Datum: wheel centre, z outboard, angles from one arm of the wheel's spider.
- The part is the visible outboard half of a toy car's wheel rim, and holds the tyre's outer side.
- It meets the inner half at z = 2.5. That half has nine sockets, 3.15 mm across and 0.8 mm deep, with 1.6 mm clearance holes behind them and screw heads at z = 0.2. They lie on radius 42.9 mm at -21, 21 and 60 degrees, repeated every 120 degrees.
- Foam tyre: bore radius 45.65 mm at the seam, outer side at z = 10, with a recess 0.9 mm deep out to radius 51.8 mm.
- The spider's arms sweep the space inside radius 41 mm, and their ends, 19 mm wide, reach radius 43.5 mm; nothing may stand there.
- 100 N on the wheel in a landing.
- No fastener should show from outside.
- Needed: 200,000 a year, two to a car.

This half is the one people see, so its nine bosses are blind. A 1.1 mm pilot runs from the spigot's end to z = 5.85 and stops 0.95 mm short of the boss's outboard end. The 1.4 × 5 screws come from the inner half and end at z = 5.2.

Each boss is 3.6 mm across, which keeps it just outside the spider's 41 mm sweep. It is joined to the barrel by a web and a small gusset, since it would otherwise stand beside a 0.9 mm wall. A 3 mm spigot on each boss centres the two halves before the screws go in.

It is an ABS moulding with a straight draw along the axle. The 0.9 mm flange fills the tyre's recess and has 18 windows of 3.2 × 6.6 mm.

CAD program (CadQuery, mm):

```python
"""Outer rim."""

import math
import cadquery as cq

DRAFT = 1
PIN_DRAFT = 0.6
WALL = 0.95
SMALL_BOSS = 3.6
TYRE_W = 20
FLANGE_R, FLANGE_T = 51.7, 0.9
BARREL_R, BARREL_T, BARREL_FLARE, RIM_SEAM = 45.6, 0.9, 0.2, 2.5  # the tyre's seat; wall of the outer half
WINDOWS, WINDOW_R, WINDOW_SIZE = 18, 48.3, (3.2, 6.6)
SPOKES = 3
RIM_BOSS_R = 42.9
RIM_BOSS_ANGLES = (-21, 21, 60)
RIM_BOSS_END = 6.8
RIM_PILOT = 1.1
RIM_SPIGOT_D = 3
RIM_SPIGOT_H = 0.7


def slope(height, draft=DRAFT):
    return abs(height) * math.tan(math.radians(draft))


def boss(d, z0, z1, draft=PIN_DRAFT, at=(0, 0)):
    """A round post or hole, d across at z0, that narrows toward z1."""
    height = z1 - z0
    return cq.Workplane(obj=cq.Solid.makeCone(d / 2, d / 2 - slope(height, draft), height, cq.Vector(*at, z0)))


RIM_BOSSES = [360 * k / SPOKES + angle for k in range(SPOKES) for angle in RIM_BOSS_ANGLES]


def rim_half():
    """Barrel and windowed flange, from the seam to one side."""
    edge, step = TYRE_W / 2, TYRE_W / 2 - FLANGE_T
    bore = BARREL_R - BARREL_T
    half = (
        cq.Workplane("XZ")
        .polyline([
            (bore, RIM_SEAM), (BARREL_R + 0.03, RIM_SEAM), (BARREL_R + BARREL_FLARE, step), (FLANGE_R, step), (FLANGE_R, edge - 0.3),
            (FLANGE_R - 0.3, edge), (bore + BARREL_FLARE + 0.3, edge), (bore + BARREL_FLARE, edge - 0.3),
        ])
        .close()
        .revolve(360, (0, 0, 0), (0, 1, 0))
    )
    windows = (
        cq.Workplane("XY", origin=(0, 0, step))
        .polarArray(WINDOW_R, 180 / WINDOWS, 360, WINDOWS)
        .rect(*WINDOW_SIZE)
        .extrude(FLANGE_T)
    )
    return half.cut(windows)


reach = BARREL_R - 0.3 - RIM_BOSS_R
centre = (RIM_BOSS_R, 0)

block = (
    cq.Workplane("XY", origin=(RIM_BOSS_R + reach / 2, 0, RIM_SEAM))
    .rect(reach, 3.2)
    .extrude(RIM_BOSS_END - RIM_SEAM, taper=DRAFT)
)
spigot = (
    cq.Workplane("XY", origin=(RIM_BOSS_R, 0, RIM_SEAM - RIM_SPIGOT_H))
    .circle(RIM_SPIGOT_D / 2)
    .extrude(RIM_SPIGOT_H)
)
rib = (
    cq.Workplane("XZ", origin=(RIM_BOSS_R, 0, 0))
    .polyline([(-0.6, RIM_BOSS_END), (reach, RIM_BOSS_END), (reach, TYRE_W / 2 - 0.3)])
    .close()
    .extrude(WALL / 2, both=True)
)
rim_boss = (
    boss(SMALL_BOSS, RIM_SEAM, RIM_BOSS_END, at=centre)
    .union(block)
    .union(spigot)
    .union(rib)
    .cut(boss(RIM_PILOT, RIM_SEAM - RIM_SPIGOT_H, RIM_BOSS_END - WALL, at=centre))
)

rim = rim_half()
for angle in RIM_BOSSES:
    rim = rim.union(rim_boss.rotate((0, 0, 0), (0, 0, 1), angle))

result = rim
```
